Owners of large model cars hook their steering rods into this part, which sits on a servo's output shaft. Heights are from the shaft's end, in mm.

- Shaft: glass-filled nylon, 25 spline teeth, 7 at the roots and 7.7 at the tips, 4.1 long, widening downward by 1 degree a side. Its end is chamfered at 45 degrees, 0.5 deep at the tips. A gate mark may stand 0.1 above the end.
- A 3 x 8 screw with a pan head, 5.3 across, draws the part down.
- The servo's fixed cover, 16 across, ends 3.7 below the shaft's end.
- Rods end in 1.5 mm wire. At least two arm lengths between 10 and 13 are needed, and owners want to drill more.
- Torque: 2.35 N m at stall, so 185 N on a 12.7 arm. No slack on the shaft.
- Wet and gritty; the part is taken off for repairs. 20,000 a year.

With eight holes in a ring and 25 spline teeth, a round disc lets an owner set the rod in steps of 360 / 200 = 1.8 degrees, where a single arm would move by 14.4. It is 30 mm across and 2.5 mm thick, with eight 1.7 mm holes at 12.7 mm and eight at 10.5 mm, staggered. Fine rings and rays, 0.1 mm deep, guide the drill for more.

Moulded acetal slides well on wire, drills cleanly and hardly swells in water. At 185 N the wire bears on it with 185 / (1.5 x 2.4) = 51 MPa; the inner holes see 62, near the limit, so full torque belongs on the outer ring.

A hub of 11.6 mm reaches down to 0.5 mm above the cover and gives 3.2 mm of spline, of which the chamfers at both ends leave the flanks about 2.6 on average. With all teeth sharing, their flanks carry 2350 / (3.675 x 25 x 0.35 x 2.6) = 28 MPa. The socket is 0.04 mm tight, and the screw pulls it onto the taper until its 1 mm floor seats on the shaft's end. A raised rim surrounds the screw head.

The part in CadQuery (millimetres):

```python
"""Horn. Its origin is the middle of the disc's upper face, 1.5 mm above the shaft's end."""

import math
import cadquery as cq

ROOT_R = 0.4
LEAD_IN = 0.3
SPLINE_TEETH = 25
SPLINE_D = 7.7
SPLINE_ROOT_D = 7
SPLINE_PRESS = 0.04
SPLINE_DRAFT = 1  # degrees
HORN_D = 30
HORN_T = 2.5
HORN_EDGE_R = 0.7
HORN_RIM_D, HORN_RIM_TOP_D, HORN_RIM_H, HORN_RIM_BLEND_R, HORN_WELL_D, HORN_WELL_DEPTH = 11, 8.8, 1.1, 0.8, 7.2, 0.4
HORN_HUB_D, HORN_HUB_H, HORN_FLOOR = 11.6, 2.2, 1
HORN_HOLE_D, HORN_HOLE_R, HORN_HOLES = 1.7, (12.7, 10.5), 8
GUIDE_R, GUIDE_W, GUIDE_DEPTH = (8.6, *HORN_HOLE_R), 0.2, 0.1
HORN_SCREW_D = 3


def slant(height, angle):
    return height * math.tan(math.radians(angle))


def polar(radius, angle):
    return radius * math.cos(math.radians(angle)), radius * math.sin(math.radians(angle))


def cone(bottom_r, top_r, height, z=0.0):
    return cq.Workplane(obj=cq.Solid.makeCone(bottom_r, top_r, height, cq.Vector(0, 0, z)))


def spline(z, length, tight=0.0):
    """The output spline, from z up; it widens a little from the shaft's end down."""
    step = 360 / SPLINE_TEETH
    corners = ((SPLINE_ROOT_D, -0.42), (SPLINE_D, -0.1), (SPLINE_D, 0.1), (SPLINE_ROOT_D, 0.42))
    sections = []
    for rise in (0, length):
        grow = slant(length - rise, SPLINE_DRAFT) - tight / 2
        points = [
            cq.Vector(*polar(d / 2 * (1 + 2 * grow / SPLINE_D), (k + share) * step), z + rise)
            for k in range(SPLINE_TEETH)
            for d, share in corners
        ]
        sections.append(cq.Wire.makePolygon(points, close=True))
    return cq.Workplane(obj=cq.Solid.makeLoft(sections, True))


def lead_in(d, z, size=LEAD_IN):
    """The chamfer at the mouth of a hole that opens downward."""
    return cone(d / 2 + size, d / 2 - size, 2 * size, z)


socket_top, hub_bottom = -HORN_WELL_DEPTH - HORN_FLOOR, -HORN_T - HORN_HUB_H

horn = (
    cq.Workplane("XY")
    .circle(HORN_D / 2)
    .extrude(-HORN_T)
    .edges("%CIRCLE")
    .fillet(HORN_EDGE_R)
    .union(cone(HORN_RIM_D / 2, HORN_RIM_TOP_D / 2, HORN_RIM_H))
    .edges("%CIRCLE")
    .filter(lambda e: abs(e.radius() - HORN_RIM_D / 2) < 0.01)
    .fillet(HORN_RIM_BLEND_R)
)

# Rings and rays to drill further holes by
ray_start, ray_length = HORN_RIM_D / 2 + HORN_RIM_BLEND_R / 2, (HORN_D - HORN_RIM_D) / 2
guides = (
    cq.Workplane("XY")
    .polarArray(ray_start + ray_length / 2, 0, 360, 2 * HORN_HOLES)
    .rect(ray_length, GUIDE_W)
    .extrude(-GUIDE_DEPTH)
)
for radius in GUIDE_R:
    guides = guides.union(
        cq.Workplane("XY").circle(radius + GUIDE_W / 2).circle(radius - GUIDE_W / 2).extrude(-GUIDE_DEPTH)
    )
horn = horn.cut(guides)

for row, radius in enumerate(HORN_HOLE_R):
    horn = horn.cut(
        cq.Workplane("XY")
        .polarArray(radius, row * 180 / HORN_HOLES, 360, HORN_HOLES)
        .circle(HORN_HOLE_D / 2)
        .extrude(-HORN_T)
    )

# Well for the screw, and the splined hub
horn = (
    horn.cut(cone(HORN_WELL_D / 2 - 0.3, HORN_WELL_D / 2, HORN_WELL_DEPTH + HORN_RIM_H, -HORN_WELL_DEPTH))
    .edges(">Z")
    .fillet(0.3)
    .union(cone(HORN_HUB_D / 2 - 0.2, HORN_HUB_D / 2, HORN_HUB_H, hub_bottom))
    .cut(cq.Workplane("XY").circle(HORN_SCREW_D / 2 + 0.1).extrude(hub_bottom))
    .edges("%CIRCLE")
    .filter(lambda e: abs(e.radius() - HORN_HUB_D / 2) < 0.01)
    .fillet(2 * ROOT_R)
    .cut(spline(hub_bottom, socket_top - hub_bottom, tight=SPLINE_PRESS))
    .cut(lead_in(SPLINE_D - 0.3, hub_bottom))
)

result = horn
```
